The leg of a jumping rover joins a shoulder shaft to a wheel axle 136 mm away. Datum: its inner face; a fixed nose ends 0.2 mm inside that. A wheel turns from 10.5 mm outward.

- Shoulder shaft: 7 mm round to 2.9 mm, then a hexagon 5.92 mm across flats to 9.2 mm. An M4 screw with a 9 mm washer clamps the leg from outside.
- Axle: 7.04 mm, pressed in from outside, 9 mm long; an M2 set screw enters it at 6 mm.
- A 1.4 mm motor lead leaves the axle 1.9 mm from the datum and enters the shaft within 2.5 mm of it. It must be protected, and the leg must come off past it.

A landing puts 410 N along the leg, 71 mm outside its mid-plane. Keep it light. Ten a year.

The offset landing load bends the leg sideways with 410 N × 71 mm = 29 N m, so width matters most. The leg is 9.5 mm wide, just past the shaft's end so that the washer clamps it, and 10 mm high.

It is milled from 7075. Bays up to 4.5 mm deep alternate between the two faces and leave a zigzag web, never less than 5 mm measured across the leg's width except where the lead's way cuts into it, between flanges of 1.5 and 2 mm. The stress is estimated at 455 MPa against a yield of 503, still to be tested.

The eyes are 11 mm across: one has a broached hexagon behind a round seat, the other a 7 mm bore with an M2 thread from the end. The lead lies in a groove 1.5 mm wide and deep under the leg. Near the shoulder the groove opens to the inner face, so the leg slides off past the lead.

CAD program (build123d, mm):

```python
"""Leg A. From the shoulder along +x; the inner face lies at z = 0, the underside toward +y."""

import math
from build123d import *

LEG_L = 136  # shoulder to wheel axis
LEG_W = 9.5
LEG_H = 10
EYE_D = 11
TOP_FLANGE, BOTTOM_FLANGE = 1.5, 2
OUTER_BAYS = [(10, 31), (37, 50), (56, 79), (85, 108), (114, 129)]
INNER_BAYS = [(22.5, 35.5), (41.5, 64.5), (70.5, 93.5), (99.5, 122.5)]
BAY_RUN, BAY_FLOOR = 8.5, 3.2
BAY_DEPTH = 4.5  # with the core that is left, a leg has 200 MPa in a level landing and 455 in an upright one, of 503
LEG_HEX = 6
LEG_SEAT = 2.9
SPIGOT_D = 7
SPIGOT_SCREW = 6
DUCT_W, DUCT_DEPTH, DUCT_Z, DUCT_PIT, DUCT_RAMP = 1.5, 1.5, 1.9, 5.8, (2.6, 8, 13)  # the motor lead's way under the leg
EYE_DUCT = [(0, 0), (6, 0), (17, 5.2)]  # open to the inner face, so that the leg slides on and off past the lead
SHAFT_D = 7
BREAK = 0.3  # lead-in chamfer


def polar(radius, angle):
    return radius * math.cos(math.radians(angle)), radius * math.sin(math.radians(angle))


def shape(points):
    """A polygon that faces up, whichever way its corners run."""
    area = sum(a[0] * b[1] - a[1] * b[0] for a, b in zip(points, [*points[1:], points[0]]))
    with BuildSketch() as face:
        Polygon(*(points if area > 0 else points[::-1]), align=None)
    return face.sketch


def rounded(points, radius):
    with BuildSketch() as face:
        add(shape(points))
        fillet(face.vertices(), radius)
    return face.sketch


def section(outside, inside=()):
    """Half section of a round piece about z. Both lists are (diameter, z), rising."""
    inside = inside or [(0, outside[0][1]), (0, outside[-1][1])]
    with BuildSketch(Plane.XZ) as half:
        add(shape([(d / 2, z) for d, z in [*outside, *inside[::-1]]]))
    return half.sketch


def step(d, low, high, start=0, end=0):
    """One diameter of a section, with a chamfer at either end: negative on a shaft, positive in a bore."""
    return ([(d + 2 * start, low), (d, low + abs(start))] if start else [(d, low)]) + ([(d, high - abs(end)), (d + 2 * end, high)] if end else [(d, high)])


def hexagon(flats):
    """Flats face +x and -x."""
    return shape([polar(flats / math.sqrt(3), 30 + 60 * k) for k in range(6)])


def bore(d, low, high, *places, start=0, end=0, plane=Plane.XY):
    """Cuts round holes in the piece that is being built, along the plane's normal."""
    with BuildPart(mode=Mode.PRIVATE) as drill:
        revolve(section(step(d, low, high, start, end)), Axis.Z)
    add([plane.location * Pos(*place) * drill.part for place in places or [(0, 0)]], mode=Mode.SUBTRACT)


def slab(face, low, high, mode=Mode.ADD, plane=Plane.XY):
    """Extrudes a flat shape between two heights of the plane."""
    extrude(plane.offset(low) * face, amount=high - low, dir=plane.z_dir, mode=mode)


def oblong(x0, x1, y0, y1, radius=0):
    corners = [(x0, y0), (x1, y0), (x1, y1), (x0, y1)]
    return rounded(corners, radius) if radius else shape(corners)


def slot(a, b, width):
    with BuildSketch() as face:
        SlotCenterPoint(((a[0] + b[0]) / 2, (a[1] + b[1]) / 2), b, width)
    return face.sketch


BACK = Plane(origin=(0, 0, 0), x_dir=(-1, 0, 0), z_dir=(0, 1, 0))  # as Plane.XZ, seen from behind


def leg_outline():
    with BuildSketch() as outline:
        add(oblong(0, LEG_L, -LEG_H / 2, LEG_H / 2))
        with Locations((0, 0), (LEG_L, 0)):
            Circle(EYE_D / 2)
        fillet([v for v in outline.vertices() if abs(abs(v.Y) - LEG_H / 2) < 0.01], EYE_D / 2)
    return outline.sketch


def bay(start, end):
    """One bay of the zigzag web: (along, depth) of its four corners."""
    run = min(BAY_RUN, (end - start - BAY_FLOOR) / 2)
    depth = run * BAY_DEPTH / BAY_RUN
    return [(start, 0), (start + run, depth), (end - run, depth), (end, 0)]


BAY_SIDES = (TOP_FLANGE - LEG_H / 2, LEG_H / 2 - BOTTOM_FLANGE)
DUCT = [(EYE_DUCT[-1][0] - 4, DUCT_DEPTH), (LEG_L - DUCT_RAMP[2], DUCT_DEPTH), (LEG_L - DUCT_RAMP[1], DUCT_PIT), (LEG_L - DUCT_RAMP[0], DUCT_PIT)]  # the cutter's way: along, depth

with BuildPart() as leg:
    slab(leg_outline(), 0, LEG_W)
    for start, end in OUTER_BAYS:
        slab(shape([(x, LEG_W - d) for x, d in bay(start, end)]), -BAY_SIDES[1], -BAY_SIDES[0], Mode.SUBTRACT, Plane.XZ)
    for start, end in INNER_BAYS:
        slab(shape(bay(start, end)), -BAY_SIDES[1], -BAY_SIDES[0], Mode.SUBTRACT, Plane.XZ)
    slab(hexagon(LEG_HEX), 0, LEG_W, Mode.SUBTRACT)
    bore(SHAFT_D, 0, LEG_SEAT, start=BREAK)
    bore(SPIGOT_D, 0, LEG_W, (LEG_L, 0), end=BREAK)
    bore(2, LEG_L, LEG_L + EYE_D, (0, SPIGOT_SCREW), plane=Plane.YZ)
    floor = [(x - DUCT_W / 2 * (k in (1, 2)), LEG_H / 2 - depth) for k, (x, depth) in enumerate(DUCT)]
    slab(shape([*floor, (DUCT[-1][0], LEG_H), (DUCT[0][0], LEG_H)]), DUCT_Z - DUCT_W / 2, DUCT_Z + DUCT_W / 2, Mode.SUBTRACT)
    for x, depth in (DUCT[0], DUCT[-1]):
        bore(DUCT_W, LEG_H / 2 - depth, LEG_H, (-x, DUCT_Z), plane=BACK)
    for a, b in zip(EYE_DUCT, EYE_DUCT[1:]):
        slab(slot(a, b, DUCT_W), 0, DUCT_Z + DUCT_W / 2, Mode.SUBTRACT)

result = leg.part
```
